- Needed: 1000 a year, to seal a plastic cover against a cast housing on a robot joint.
- Both edges lie in parallel flat planes, 2 mm apart when the cover is screwed down. The outline is egg-shaped, about 180 by 155 mm.
- The housing's edge is 4 mm wide. At seven places scallops leave 3.2 mm of it.
- Tongues on the cover pass through these scallops, 3.4 mm in from the outer skin; the one at the narrow front comes closest to the seal.
- The cover is held by only four screws at about 200 N each, and its edge may be slightly warped.
- It must stay on the housing when the cover comes off.
- Dust and splashes, IP54.

Light screws and a moulded edge call for a soft seal. Closed-cell foam follows a warped edge at low force and doesn't soak up water.

Since both faces are flat, the gasket is a flat ring, cut by a steel-rule die from self-adhesive sheet. The adhesive side goes on the housing, so the seal stays there during service.

The foam is 3 mm thick for a 2 mm gap. A squeeze of a third closes small errors in both edges.

The ring's outline runs midway between the outer skins at the two edges. The ring is about 2.8 mm wide, narrowing to 2.2 mm at the front tongue. The skin slopes inward from the housing's edge to the cover's, so a ring that followed the cover's edge would lie about 1 mm inside the housing's skin at the back and 1.7 mm at the front. At 3 mm wide, and 2.2 mm at the front, it would overhang the two rear scallops by about 0.5 mm, and the rear and front tongues would press about 0.3 mm into the foam. Narrowing alone would leave 1.5 mm at the front, and foam 3 mm thick cuts badly and leans over when it is so slim. Midway, the ring lies wholly on the metal and clears every tongue by about 0.3 mm or more. Up to 0.8 mm of it shows outside the cover, whose edge presses on the other 1.4 mm at the front. The outline is made of smooth arcs, which suit a bent steel rule.

The part in build123d (millimetres):

```python
"""Shoulder gasket."""

from math import atan2, cos, degrees, hypot, radians, sin
from typing import NamedTuple
from build123d import *

TIGHT = 0.01  # on the radius of a press seat
FLAT_PLAY = 0.12  # off each driving flat of a shaft, so that only its round seat centres a hub
BAND_W = 13
STEP = 0.5
GASKET_T, GASKET_GAP, GASKET_W, GASKET_NECK = 3, 2, 2.8, 2.2  # closed-cell foam, squeezed by a third, and narrower at the cap's front tongue
BROW = 6  # housing left between the mouth and the cap
DOME = 2
CROWN_BLEND = 0.33
CUP_Z = 17
PILOT = 3
CAM_W = 8
SEAL_COLLAR_W = 5.5
STEADY_W = 4
REAR_T = 6
RING_W = 5
READ_GAP = 0.6
BOARD_T = 1.6
CARRIER_WALL = 3
BOSS_H = 3.5


class Size(NamedTuple):
    """One size of drive cartridge and of the seam at its output. Round sizes are radii."""

    gear: int
    mouth: float  # outside of the link that takes this output
    nose: float  # outside of the housing at its output face
    rim: float  # the sensor's spigot
    rim_w: float
    spoke: float
    seal: float
    waist: float  # gear case in the housing's shoulder
    bearing: float  # bore of the main bearing
    race: float
    spline: float
    spline_w: float
    cup: float
    cup_l: float
    tube: float
    bore: float
    journal: float
    front_wall: float
    motor: float
    stator: float
    stator_l: float
    rotor: float
    brake: float
    brake_l: float
    board: float
    pad: tuple  # under the board's power stage: x, y, width, depth
    count: int  # screws in each ring
    screw: float
    seam_screw: tuple  # thread, length: about two diameters of it lie in a cast spigot
    seam_count: int
    sensor_wall: float
    mount_ring: tuple  # radius, screw length
    stack_ring: tuple
    sensor_ring: tuple
    cup_ring: tuple  # radius, thread, screw length
    boss: float  # of the flexspline, and the sensor's hub
    steady: tuple  # bore and outside of the bearing under the output encoder
    shaft_seal: tuple  # outside, width
    pin: float  # across the dowels that share the torque with each ring of screws
    posts: float
    ratio: int
    motor_torque: float  # N m, without end
    gear_torque: float  # N m that the gear may carry on average
    peak: float  # N m at the joint
    amps: float  # in each phase at rated torque
    brake_watts: float

    land = property(lambda s: s.rim - STEP)
    bearing_pilot = property(lambda s: s.race + 2)
    motor_z = property(lambda s: CUP_Z + s.cup_l)
    spline_z = property(lambda s: s.motor_z - s.spline_w)
    shaft_z = property(lambda s: s.motor_z - CAM_W - SEAL_COLLAR_W)
    stator_z = property(lambda s: s.motor_z + s.front_wall + 0.5)
    rear_z = property(lambda s: s.stator_z + s.stator_l + 1)
    brake_z = property(lambda s: s.rear_z + PILOT + REAR_T)
    brake_top = property(lambda s: s.brake_z + s.brake_l)
    ring_z = property(lambda s: s.brake_top + 1)
    reader_z = property(lambda s: s.ring_z + RING_W + READ_GAP)
    outer_ring_z = property(lambda s: s.reader_z + BOARD_T + READ_GAP)
    board_z = property(lambda s: s.brake_top + 22)
    board_top = property(lambda s: s.board_z + BOARD_T)
    deck_z = property(lambda s: s.board_z - BOSS_H)
    steady_z = property(lambda s: s.deck_z - STEADY_W)
    tube_end = property(lambda s: s.deck_z - 1)
    hub_flat = property(lambda s: s.journal - 1.2)
    flat = property(lambda s: s.hub_flat - FLAT_PLAY)
    cam_seat = property(lambda s: s.journal - 0.5 + TIGHT)
    collar_bore = property(lambda s: s.journal - 0.75)
    centre = property(lambda s: s.tube + 2)
    reader = property(lambda s: s.journal + 13)
    skirt = property(lambda s: s.posts + 1)  # inside of the drive carrier
    carrier = property(lambda s: s.skirt + CARRIER_WALL)


LARGE = Size(
    32, mouth=81, nose=82, rim=73, rim_w=9, spoke=5, seal=77.5, waist=63, bearing=42.5, race=57, spline=55, spline_w=17, cup=40.5, cup_l=42,
    tube=11, bore=9.5, journal=15, front_wall=13, motor=60, stator=52, stator_l=32, rotor=31, brake=42, brake_l=18, board=54, pad=(4, 38, 34, 14), count=12, screw=5,
    seam_screw=(4, 14), seam_count=20, sensor_wall=6, mount_ring=(70, 20), stack_ring=(50, 40), sensor_ring=(48, 16), cup_ring=(20, 8, 30), boss=27.5, steady=(12.5, 16), shaft_seal=(15, 4), pin=5, posts=49,
    ratio=120, motor_torque=3.3, gear_torque=281, peak=346, amps=16, brake_watts=10,
)


class Head(NamedTuple):
    """A joint's housing with its cap: a barrel along z, and a mouth along x that takes the neighbouring link."""

    name: str
    size: Size  # cartridge inside
    takes: Size  # spigot in its mouth
    barrel: float  # radius
    axis: float  # output face to the mouth's axis
    reach: float  # barrel's axis to the mouth's face
    crown: float  # mouth's axis to the cap's flat
    top: float  # radius that the barrel tapers to
    brow: float  # how full the cap is over the mouth
    lean: float  # how far its back draws in
    tilt: float  # of the flat
    seam: float  # height of the cap's seam at the back
    wall: float
    post: int  # length of the posts under the cap


SHOULDER = Head("Shoulder", LARGE, LARGE, barrel=82, axis=88, reach=117, crown=122, top=61, brow=0.75, lean=0.15, tilt=16, seam=25, wall=4, post=30)


def polar(radius, angle):
    return radius * cos(radians(angle)), radius * sin(radians(angle))


def circle_of(radius, count, first=None):
    """Evenly spaced places; unless told otherwise they straddle the x axis."""
    return [polar(radius, (180 / count if first is None else first) + 360 * k / count) for k in range(count)]


def ease(t):
    t = min(max(t, 0), 1)
    return t * t * (3 - 2 * t)


def blend(a, b, width):
    """The lesser of a and b, rounded where they come within width of each other."""
    near = max(width - abs(a - b), 0) / width if width else 0
    return min(a, b) - near**3 * width / 6


def seam_plane(h):
    """The slanted face between housing and cap: low at the back, just over the mouth in front."""
    slope = atan2(h.takes.mouth + BROW - h.seam, h.barrel + h.reach - BAND_W - BROW)
    return Plane(Pos(-h.barrel, 0, h.axis + h.seam) * Rot(0, -degrees(slope), 0))


def outside(h, x, y, z):
    """About how far a point lies outside the head: a barrel that tapers to a rounded crown, with a filleted throat under the mouth and a brow that sweeps down onto it."""
    neck, high, ahead = h.reach - BAND_W, z - h.axis, max(x, 0)
    radius = h.size.nose + (h.barrel - h.size.nose) * ease(z / h.axis) - (h.barrel - h.top) * (max(high, 0) / h.crown) ** 2
    barrel = hypot(x if x > 0 else x * (1 + h.lean * ease((high + 0.4 * h.axis) / h.crown)), y) - radius
    branch = hypot(2 * min(x, 0), y, high) - h.takes.mouth
    fan = degrees(atan2(z, neck - x))
    throat = blend(barrel, branch, 1.2 * hypot(z, neck - x) * ease(ahead / h.barrel * 1.3) * ease(fan / 30) * ease((90 - fan) / 30))
    share = ahead**2 / (ahead**2 + h.brow * max(neck**2 - ahead**2, 0))
    brow = (1 - share) * ((barrel + radius) ** 2 - ahead**2 - radius * abs(radius)) / (2 * h.barrel) + share * branch
    side = throat + (brow - throat) * ease(0.7 + high / h.takes.mouth)
    crown = (high - h.crown) * cos(radians(h.tilt)) - x * sin(radians(h.tilt)) - DOME
    return -blend(-side, -crown, CROWN_BLEND * h.barrel)


def depth(h, x, y, z):
    """How deep a point lies under the skin, square to it."""
    here = outside(h, x, y, z)
    rise = hypot(outside(h, x - 0.1, y, z) - here, outside(h, x, abs(y) + 0.1, z) - here, outside(h, x, y, z + 0.1) - here)
    return -here * 0.1 / max(rise, 0.02)


def pierce(h, start, way, wall=0):
    """Where a line from inside the head meets the skin, or the inner face of a wall under it."""
    near, far = 0, 3 * h.barrel
    (x, y, z), (u, v, w) = start, Vector(way).normalized()
    for _ in range(24):
        run = (near + far) / 2
        near, far = (run, far) if depth(h, x + u * run, y + v * run, z + w * run) > wall else (near, run)
    return Vector(x + u * run, y + v * run, z + w * run)


def gasket_outline(h):
    plane = seam_plane(h).offset(GASKET_GAP / 2)  # midway between the two edges, as the skin slopes inward from the housing's to the cap's
    middle = plane.from_local_coords((h.barrel, 0, 0))
    with BuildSketch() as sketch:
        for insets, mode in (([0] * 32, Mode.ADD), ([GASKET_NECK] + [GASKET_W] * 31, Mode.SUBTRACT)):
            spots = [plane.to_local_coords(pierce(h, middle, plane.x_dir * x + plane.y_dir * y)) - Vector(x, y) * inset for (x, y), inset in zip(circle_of(1, 32, 0), insets)]
            spots = [(p.X, p.Y) for p in spots + spots[:1]]
            with BuildLine():
                for k in range(0, 32, 2):
                    ThreePointArc(*spots[k : k + 3])
            make_face(mode=mode)
    return sketch.sketch


h = SHOULDER

with BuildPart() as part:
    extrude(gasket_outline(h), GASKET_T, dir=(0, 0, 1))

result = part.part
```
